A robot reducer's carrier is closed on its input side by this part. Heights count from the reducer's output face, angles from one crank.

- It sits at 85.5 mm on nine posts, each with an M16 bolt (100 kN) on a 250 mm circle at 31, 60 and 89 degrees, repeated every 120.
- At radius 120 mm each group of posts offers an M10 thread at 21 degrees and a 10 mm dowel at 99 degrees, standing up to 98.5 mm.
- Main bearing inner ring: 325 mm bore, top at 109.5 mm, with a 3.6 mm spacer on it to be clamped.
- Three crank bearings, 52 mm outside, at radius 123 mm, backs at 106.8 mm, each with a 1.5 mm shim and a circlip above.
- Centre bearing 150 x 180 x 18 mm; only its outer ring may be touched.
- Gears of 94 mm turn over the cranks from 127.5 mm up.
- Half of 7,840 N m passes through; tilting moment 20,580 N m.
- 5,000 a year.

The gears limit the height, so the top face lies at 125 mm, 2.5 mm beneath them. The M10 heads pass under the gears and are sunk to a seat at 109 mm. The M16 bolts stand clear of the gears and seat at 112 mm, on bosses 43 mm wide. They take no washers. Their spot faces are 28 mm wide, enough for a 24 mm socket head but too narrow for a 30 mm washer: beside each M10 screw, 21.9 mm away, a washer would strike the screw's head by 1.1 mm. A socket head then bears on the iron itself, from 19 to 23.2 mm diameter, at 100,000 / 138 = 720 N/mm2. Soft ductile iron such as EN-GJS-400-15 bears only about 600, so the casting is EN-GJS-600-3, which bears about 900.

Between the bosses the iron is not needed. Three cast pockets go down to 110 mm with 5 degrees of draft and leave a plate 24.5 mm thick. Ductile iron EN-GJS-600-3, sand cast with the pockets down, gives this shape with little cutting.

A shoulder at 113.1 mm presses the spacer and bearing ring together. The centre bearing rests on a shoulder that starts at 172 mm diameter, so it touches only the outer ring. Above each circlip groove the crank bore opens to 52.3 mm, so the bearing cup drops in freely and fits only where it works.

Bearing seats and dowel holes are ground in one holding to line up with the other half.

The model, in FreeCAD:

```python
"""Holding flange, cast in EN-GJS-600-3, which bears the M16 heads without washers."""

import math
import FreeCAD as App
import Part
from FreeCAD import Vector

MODULE = 2
GEAR_TEETH = 45
CENTRE_TEETH = 78  # the host's centre gear, which is not sold with the reducer
CRANKS = 3
CRANK_R = MODULE * (GEAR_TEETH + CENTRE_TEETH) / 2  # from the main axis to each crank
MID_Z = 66  # where the reducer's two cycloid discs meet, beneath this part; main and crank bearings are symmetric about it
DISC_ROOM = 17
MAIN_BORE = 325
MAIN_INNER_H = 43.5
MAIN_GRIP = 0.07
MAIN_SPIGOT = MAIN_BORE + MAIN_GRIP
SPACER_T = 3.6
CARRIER_TOP = 46.5
JOINT_Z = 2 * MID_Z - CARRIER_TOP  # where the holding flange sits on the posts
POST_ANGLE = 180 / CRANKS  # a group of three posts stands midway between two cranks
BOLT_R, BOLT_HOLE, BOLT_STEP = 125, 18, 29  # a hole through each post for the host's M16 bolts
SCREW_R, SCREW_ANGLE = 120, 39  # a screw at one end of each group of posts, a dowel at the other
SCREW_HOLE = 11
COUNTERBORE_D, SCREW_SEAT_Z = 17.5, 109
DOWEL_LENGTH = 30
DOWEL_DEPTH = 17
DOWEL_HOLE = 9.98
DOWEL_TOP = JOINT_Z - DOWEL_DEPTH + DOWEL_LENGTH
FLANGE_OD, FLANGE_TOP = 338, 125
FLANGE_BORE = 164
CENTRE_SHOULDER_D, CENTRE_RELIEF = 172, 2  # the shoulder touches the centre bearing's outer ring only
FLANGE_SHOULDER_Z = MID_Z + MAIN_INNER_H + SPACER_T
POCKET_IN_R, POCKET_OUT_R, POCKET_CRANK_R, POCKET_CORNER = 95, 145, 33, 10
POCKET_FLOOR, POCKET_DRAFT, POCKET_FILLET = 110, 5, 4
BOSS_D, BOSS_TOP, BOSS_NECK, BOSS_DRAFT, BOSS_ROUND = 43, 113.5, 30, 15, 1.5
PAD_ANGLE, RIB_WIDTH = 24, 7  # screw pads begin at this angle from the pocket's middle
SEAT_Z, SEAT_D = 112, 28  # spot faces for bare M16 heads; a 30 mm washer would strike the M10 screw's head, so it must not fit
CENTRE_OD = 180
CENTRE_WIDTH = 18
CENTRE_GRIP = 0.06
CENTRE_SEAT = CENTRE_OD - CENTRE_GRIP
TAPER_OD = 52
TAPER_WIDTH = 22
CUP_GRIP = 0.01
CUP_SEAT = TAPER_OD - CUP_GRIP
CUP_MOUTH = 52.3  # the upper cup drops through this as far as the circlip's groove
SHIM_T = 1.5
WASHER_T = 1.8
BORE_CLIP_T, BORE_CLIP_GROOVE, BORE_CLIP_SLOT = 2, 55, 2.15  # DIN 472 52 x 2
CONE_H = DISC_ROOM + WASHER_T  # from the middle to a cone's back
CUP_H = CONE_H + TAPER_WIDTH  # and to a cup's back
UPPER_GROOVE_Z = MID_Z + CUP_H + SHIM_T + BORE_CLIP_T - BORE_CLIP_SLOT
LEAD_IN = 1  # on bearing seats and spigots
HOLE_EDGE = 0.5


def polar(radius, angle):
    return radius * math.cos(math.radians(angle)), radius * math.sin(math.radians(angle))


CRANK_ANGLES = [360 * k / CRANKS for k in range(CRANKS)]
POST_ANGLES = [a + POST_ANGLE for a in CRANK_ANGLES]
CRANK_SPOTS = [polar(CRANK_R, a) for a in CRANK_ANGLES]
BOLT_SPOTS = [polar(BOLT_R, a + k * BOLT_STEP) for a in POST_ANGLES for k in (-1, 0, 1)]
SCREW_SPOTS = [polar(SCREW_R, a - SCREW_ANGLE) for a in POST_ANGLES]
DOWEL_SPOTS = [polar(SCREW_R, a + SCREW_ANGLE) for a in POST_ANGLES]


def turned(*points):
    """A body of revolution about Z through (radius, z) points."""
    corners = [Vector(r, 0, z) for r, z in points]
    profile = Part.Face(Part.makePolygon(corners + corners[:1]))
    return profile.revolve(Vector(0, 0, 0), Vector(0, 0, 1), 360)


def bored(z0, z1, d, edge0, edge1):
    """The room of a through hole from z0 up to z1, with a chamfer at each mouth that has an edge."""
    low = [(d / 2 + edge0, z0), (d / 2, z0 + edge0)] if edge0 else [(d / 2, z0)]
    high = [(d / 2, z1 - edge1), (d / 2 + edge1, z1)] if edge1 else [(d / 2, z1)]
    return turned((0, z0), *low, *high, (0, z1))


def placed(shape, spots):
    """Copies of a shape at (x, y) spots."""
    return [shape.translated(Vector(x, y, 0)) for x, y in spots]


# An outline is a counterclockwise list of arcs (x, y, radius), each tangent to the next.
# A hollow arc has a negative radius; a straight line joins two neighbours of equal radius.


def kidney(inner, outer, crank_gap, corner):
    """The outline of a pocket between two cranks, symmetric about +X."""
    def rounding(radius, side):
        reach = crank_gap + corner
        angle = math.degrees(math.acos((radius**2 + CRANK_R**2 - reach**2) / (2 * radius * CRANK_R)))
        return (*polar(radius, side * (POST_ANGLE - angle)), corner)

    return [(0, 0, outer), rounding(outer - corner, 1),
            (*polar(CRANK_R, POST_ANGLE), -crank_gap), rounding(inner + corner, 1),
            (0, 0, -inner), rounding(inner + corner, -1),
            (*polar(CRANK_R, -POST_ANGLE), -crank_gap), rounding(outer - corner, -1)]


def drafted(outline, z, height, angle):
    """An outline at z, drawn up (or down) by height; its walls lean in by angle, or out if that is negative."""
    lean = abs(height) * math.tan(math.radians(angle))
    following = outline[1:] + outline[:1]
    normals = []  # pointing out of the outline, where each arc ends
    for (x0, y0, r0), (x1, y1, r1) in zip(outline, following):
        if r0 == r1:
            normals.append(Vector(y1 - y0, x0 - x1, 0).normalize())
        else:
            normals.append(Vector((x1 - x0) / (r0 - r1), (y1 - y0) / (r0 - r1), 0))
    faces, near, far = [], [], []
    for k, (x, y, r) in enumerate(outline):
        n0, n1 = normals[k - 1], normals[k]
        middle = (n0 + n1).normalize()
        c0, c1 = Vector(x, y, z), Vector(x, y, z + height)
        r_far = r - lean
        slant = Part.makeLine(c0 + n0 * r, c1 + n0 * r_far)
        faces.append(slant.revolve(c0, Vector(0, 0, math.copysign(1, r)), math.degrees(n0.getAngle(n1))))
        near.append(Part.Arc(c0 + n0 * r, c0 + middle * r, c0 + n1 * r).toShape())
        far.append(Part.Arc(c1 + n0 * r_far, c1 + middle * r_far, c1 + n1 * r_far).toShape())
        x_next, y_next, r_next = following[k]
        if r == r_next:
            p0, p1 = c0 + n1 * r, c1 + n1 * r_far
            along = Vector(x_next - x, y_next - y, 0)
            faces.append(Part.Face(Part.makePolygon([p0, p0 + along, p1 + along, p1, p0])))
            near.append(Part.makeLine(p0, p0 + along))
            far.append(Part.makeLine(p1, p1 + along))
    faces += [Part.Face(Part.Wire(near)), Part.Face(Part.Wire(far))]
    skin = Part.makeCompound(faces)
    skin.sewShape()
    shell = skin.Shells[0]
    if shell.Volume < 0:
        shell.reverse()
    return Part.makeSolid(shell)


def floor_outline(corner):
    """The low floor between the rib, two bosses and a pad, on the +Y side of the pocket."""
    def spun(x, y, angle):
        c, s = math.cos(math.radians(angle)), math.sin(math.radians(angle))
        return x * c - y * s, x * s + y * c, corner

    inner, outer, boss = POCKET_IN_R - 10, POCKET_OUT_R + 10, BOSS_D / 2
    reach = boss + corner
    rib_y = RIB_WIDTH / 2 + corner
    neck_y = BOSS_NECK / 2 + corner
    neck_x0 = BOLT_R + math.sqrt(reach**2 - neck_y**2)
    neck_x1 = math.sqrt((outer - corner)**2 - neck_y**2)
    boss_x, boss_y = polar(BOLT_R, BOLT_STEP - PAD_ANGLE)  # as seen along the pad's edge
    pad_x = boss_x - math.sqrt(reach**2 - (boss_y + corner)**2)
    return [(math.sqrt((inner + corner)**2 - rib_y**2), rib_y, corner),
            (BOLT_R - math.sqrt(reach**2 - rib_y**2), rib_y, corner),
            (BOLT_R, 0, -boss),
            (neck_x0, neck_y, corner),
            (neck_x1, neck_y, corner),
            (0, 0, outer),
            spun(neck_x1, -neck_y, BOLT_STEP),
            spun(neck_x0, -neck_y, BOLT_STEP),
            (*polar(BOLT_R, BOLT_STEP), -boss),
            spun(pad_x, -corner, PAD_ANGLE),
            spun(math.sqrt((inner + corner)**2 - corner**2), -corner, PAD_ANGLE),
            (0, 0, -inner)]


def flange_pocket():
    """One cast pocket of the holding flange, about +X, with three bosses, a screw pad, a dowel pad and a rib standing in it."""
    above = 5
    lean = above * math.tan(math.radians(POCKET_DRAFT))
    outline = kidney(POCKET_IN_R - lean, POCKET_OUT_R + lean, POCKET_CRANK_R - lean, POCKET_CORNER)
    upper = floor_outline(3)
    lower = [(x, -y, r) for x, y, r in reversed(upper)]
    step = Part.makeCylinder(POCKET_OUT_R + 30, FLANGE_TOP - BOSS_TOP + 2 * above, Vector(0, 0, BOSS_TOP))
    step = step.fuse([drafted(floor, POCKET_FLOOR, BOSS_TOP - POCKET_FLOOR, -BOSS_DRAFT) for floor in (upper, lower)])
    step = step.removeSplitter()
    step = step.makeFillet(BOSS_ROUND, [e for e in step.Edges
                                        if e.CenterOfMass.z < BOSS_TOP + 0.01
                                        and abs(e.Vertexes[0].Z - e.Vertexes[-1].Z) < 0.01
                                        and e.Length < POCKET_OUT_R])
    pocket = drafted(outline, FLANGE_TOP + above, POCKET_FLOOR - FLANGE_TOP - above - 0.5, POCKET_DRAFT)
    pocket = pocket.makeFillet(POCKET_FILLET + 1, [e for e in pocket.Edges if e.CenterOfMass.z < POCKET_FLOOR])
    return pocket.common(step)


bore_r, centre_r, rim_r, seat_r = FLANGE_BORE / 2, CENTRE_SEAT / 2, FLANGE_OD / 2, MAIN_SPIGOT / 2
flange = turned((bore_r, JOINT_Z), (seat_r - LEAD_IN, JOINT_Z), (seat_r, JOINT_Z + LEAD_IN), (seat_r, FLANGE_SHOULDER_Z), (rim_r, FLANGE_SHOULDER_Z),
                (rim_r, FLANGE_TOP - HOLE_EDGE), (rim_r - HOLE_EDGE, FLANGE_TOP), (centre_r + HOLE_EDGE, FLANGE_TOP), (centre_r, FLANGE_TOP - HOLE_EDGE),
                (centre_r, FLANGE_TOP - CENTRE_WIDTH), (CENTRE_SHOULDER_D / 2, FLANGE_TOP - CENTRE_WIDTH),
                (CENTRE_SHOULDER_D / 2, FLANGE_TOP - CENTRE_WIDTH - CENTRE_RELIEF), (bore_r, FLANGE_TOP - CENTRE_WIDTH - CENTRE_RELIEF))

pocket = flange_pocket()
flange = flange.cut([pocket.rotated(Vector(0, 0, 0), Vector(0, 0, 1), a) for a in POST_ANGLES])

flange = flange.cut(placed(bored(JOINT_Z, UPPER_GROOVE_Z, CUP_SEAT, LEAD_IN, 0), CRANK_SPOTS))
flange = flange.cut(placed(bored(UPPER_GROOVE_Z, FLANGE_TOP, CUP_MOUTH, 0, LEAD_IN), CRANK_SPOTS))
flange = flange.cut(placed(bored(UPPER_GROOVE_Z, UPPER_GROOVE_Z + BORE_CLIP_SLOT, BORE_CLIP_GROOVE, 0, 0), CRANK_SPOTS))

flange = flange.cut(placed(bored(SEAT_Z, FLANGE_TOP, SEAT_D, 0, 0), BOLT_SPOTS))
flange = flange.cut(placed(bored(JOINT_Z, SEAT_Z, BOLT_HOLE, HOLE_EDGE, HOLE_EDGE), BOLT_SPOTS))

flange = flange.cut(placed(bored(SCREW_SEAT_Z, FLANGE_TOP, COUNTERBORE_D, 0, 0), SCREW_SPOTS))
flange = flange.cut(placed(bored(JOINT_Z, SCREW_SEAT_Z, SCREW_HOLE, HOLE_EDGE, HOLE_EDGE), SCREW_SPOTS))

flange = flange.cut(placed(bored(DOWEL_TOP, FLANGE_TOP, COUNTERBORE_D, 0, 0), DOWEL_SPOTS))
flange = flange.cut(placed(bored(JOINT_Z, DOWEL_TOP, DOWEL_HOLE, HOLE_EDGE, HOLE_EDGE), DOWEL_SPOTS))

result = flange.removeSplitter()
Part.show(result)
```
